- Joins a picker's beam to its swing shaft and takes the swing drive.
- Datum: swing axis, along x; y across, z up. The beam starts at x = −82 and runs toward −x.
- Shaft: 30 mm, with an 8 × 7 × 32 mm key. Its 40 mm head bears at x = −112 and centres the swing link; the inner ring of a 30 × 62 mm bearing bears at x = −58, inside a retainer of 54 mm bore.
- Two 16 mm guide shafts at y = ±80, with M8 threads in their ends.
- Two rails, each with three M5 threads: y = ±111, z = ±26, and y = ±113, z = 9.
- Swing link against the face at x = −112: two M8 screws at y = ±34, z = −16, and an 8 mm dowel at y = −34, z = 14. It brings up to 88 N·m.
- Valve plate at z = 50: four M5 screws at x = −101 and −75, y = ±38.
- Beam's bending moment: 300 N·m.
- Yearly need: 400.

Shaft, guides, rails and link all have to stand true to one another, and nearly every face is a working face. A casting would be machined almost all over, so this is milled from 6061-T6 and painted with the seats masked.

An 18 mm plate with the beam's outline closes the rails' ends. The guide shafts sit 8 mm deep in it, and countersunk screws pull them in from behind. A hub 100 mm wide stands forward between the guide shafts, which lengthens the shaft's bore to 54 mm. The beam's moment then presses on the bore with 6 × 300,000 / (30 × 54²) = 21 MPa at most.

The dowel lies 37 mm from the axis and takes the swing torque: 88 / 0.037 = 2.4 kN. At the back, a 39 mm boss passes through the retainer and touches only the bearing's inner ring.

CAD program (OpenSCAD, mm):

```openscad
// Swing bracket.

$fn = 96;
eps = 0.1;

COARSE = [[5, 0.8], [8, 1.25]];  // ISO 261
EDGE = 0.5;
TIGHT = 0.02;  // interference of bearing rings and pins

BOSS_FRONT = -58;
FRONT_BEARING_D = 30;
BEAM_HALF = 128;
BEAM_EDGE = 118;
BEAM_H = 34;
BEAM_CORNER = 6;
RAIL_X = -82;
PORTS = [[111, 26], [113, 9], [111, -26]];
GUIDE_D = 16;  // ground shafting, bought at 60 HRC, for LM16UU bushings
GUIDE_Y = 80;
GUIDE_SEAT = 8;
BRACKET_BACK = -64;
HUB_FRONT = -112;
HUB_HALF = 50;
HUB_TOP = 50;
HUB_CORNER = 4;
HUB_FILLET = 10;
HUB_BOSS_D = 39;
KEY_W = 8;
KEYWAY_TOP = 18.3;
LINK_SCREWS = [for (s = [-1, 1]) [s * 34, -16]];
LINK_PIN = 8;  // carries the swing's torque
LINK_PIN_AT = [-34, 14];
PLATE_SCREWS = [for (x = [-101, -75], s = [-1, 1]) [x, s * 38]];

// Holes start at the origin and run along +z.

module drilled(d, depth) {
    translate([0, 0, -eps]) cylinder(d = d, h = depth + 2 * eps);
}

module counterbored(d, depth, head_d, head_depth) {
    drilled(d, depth);
    translate([0, 0, -eps]) cylinder(d = head_d, h = head_depth + eps);
}

module countersunk(d, depth, head_d) {
    r = d / 2;
    head_r = head_d / 2;
    rotate_extrude()
        polygon([[0, -eps], [head_r, -eps], [head_r, 0], [r, head_r - r],
                 [r, depth + eps], [0, depth + eps]]);
}

module tapped(d, depth) {
    pitch = lookup(d, COARSE);
    r = d / 2;
    tip = round((d - pitch + 0.001) * 10) / 20;
    core_depth = depth + 3 * pitch;
    rotate_extrude()
        polygon([[0, -eps], [r, -eps], [r, depth], [tip, depth],
                 [tip, core_depth], [0, core_depth + 0.36 * tip]]);
}

// An H7 hole, reamed or bored, with a chamfered mouth.
module fitted(d, depth) {
    r = d / 2;
    rotate_extrude()
        polygon([[0, -eps], [r + EDGE, -eps], [r + EDGE, 0], [r, EDGE],
                 [r, depth], [0, depth]]);
}

// Extrudes a (y, z) outline from x0 to x1.
module across_x(x0, x1) {
    translate([x0, 0, 0]) rotate([90, 0, 90]) linear_extrude(x1 - x0) children();
}

module beam_outline() {
    sag = BEAM_HALF - BEAM_EDGE;
    end_r = (BEAM_H * BEAM_H + sag * sag) / (2 * sag);
    offset(r = BEAM_CORNER) offset(delta = -BEAM_CORNER)
        intersection() {
            square([2 * BEAM_HALF + 2, 2 * BEAM_H], center = true);
            hull()
                for (s = [-1, 1])
                    translate([s * (BEAM_HALF - end_r), 0]) circle(end_r, $fn = 360);
        }
}

module hub_outline() {
    hull() {
        translate([-HUB_HALF, -BEAM_H]) square([2 * HUB_HALF, BEAM_H]);
        for (s = [-1, 1])
            translate([s * (HUB_HALF - HUB_CORNER), HUB_TOP - HUB_CORNER]) circle(HUB_CORNER);
    }
}

// Beam with the fillets that run up the sides of the hub.
module bracket_outline() {
    beam_outline();
    for (s = [0, 1])
        mirror([s, 0])
            difference() {
                translate([HUB_HALF - 5, BEAM_H - 5]) square(HUB_FILLET + 5);
                translate([HUB_HALF + HUB_FILLET, BEAM_H + HUB_FILLET]) circle(HUB_FILLET);
            }
}

module bracket_holes() {
    for (s = [-1, 1]) {
        for (p = PORTS)
            translate([BRACKET_BACK, s * p[0], p[1]]) rotate([0, -90, 0])
                counterbored(5.5, BRACKET_BACK - RAIL_X, 9.5, 8);
        translate([BRACKET_BACK, s * GUIDE_Y, 0]) rotate([0, -90, 0])
            countersunk(9, 11, 17.9);
        translate([RAIL_X, s * GUIDE_Y, 0]) rotate([0, 90, 0])
            fitted(GUIDE_D + 0.03, GUIDE_SEAT);
    }
    translate([HUB_FRONT, 0, 0]) rotate([0, 90, 0])
        fitted(FRONT_BEARING_D, BOSS_FRONT - HUB_FRONT + eps);
    translate([HUB_FRONT, LINK_PIN_AT[0], LINK_PIN_AT[1]]) rotate([0, 90, 0])
        drilled(LINK_PIN - TIGHT, BRACKET_BACK - HUB_FRONT);
    for (p = LINK_SCREWS)
        translate([HUB_FRONT, p[0], p[1]]) rotate([0, 90, 0]) tapped(8, 18);
    for (p = PLATE_SCREWS)
        translate([p[0], p[1], HUB_TOP]) rotate([180, 0, 0]) tapped(5, 12);
}

module keyway() {
    translate([HUB_FRONT - eps, 0, -KEY_W / 2])
        cube([BOSS_FRONT - HUB_FRONT + 2 * eps, KEYWAY_TOP, KEY_W]);
}

difference() {
    union() {
        across_x(RAIL_X, BRACKET_BACK) bracket_outline();
        across_x(HUB_FRONT, BRACKET_BACK) hub_outline();
        across_x(BRACKET_BACK - 1, BOSS_FRONT) circle(d = HUB_BOSS_D);
    }
    bracket_holes();
    keyway();
}
```
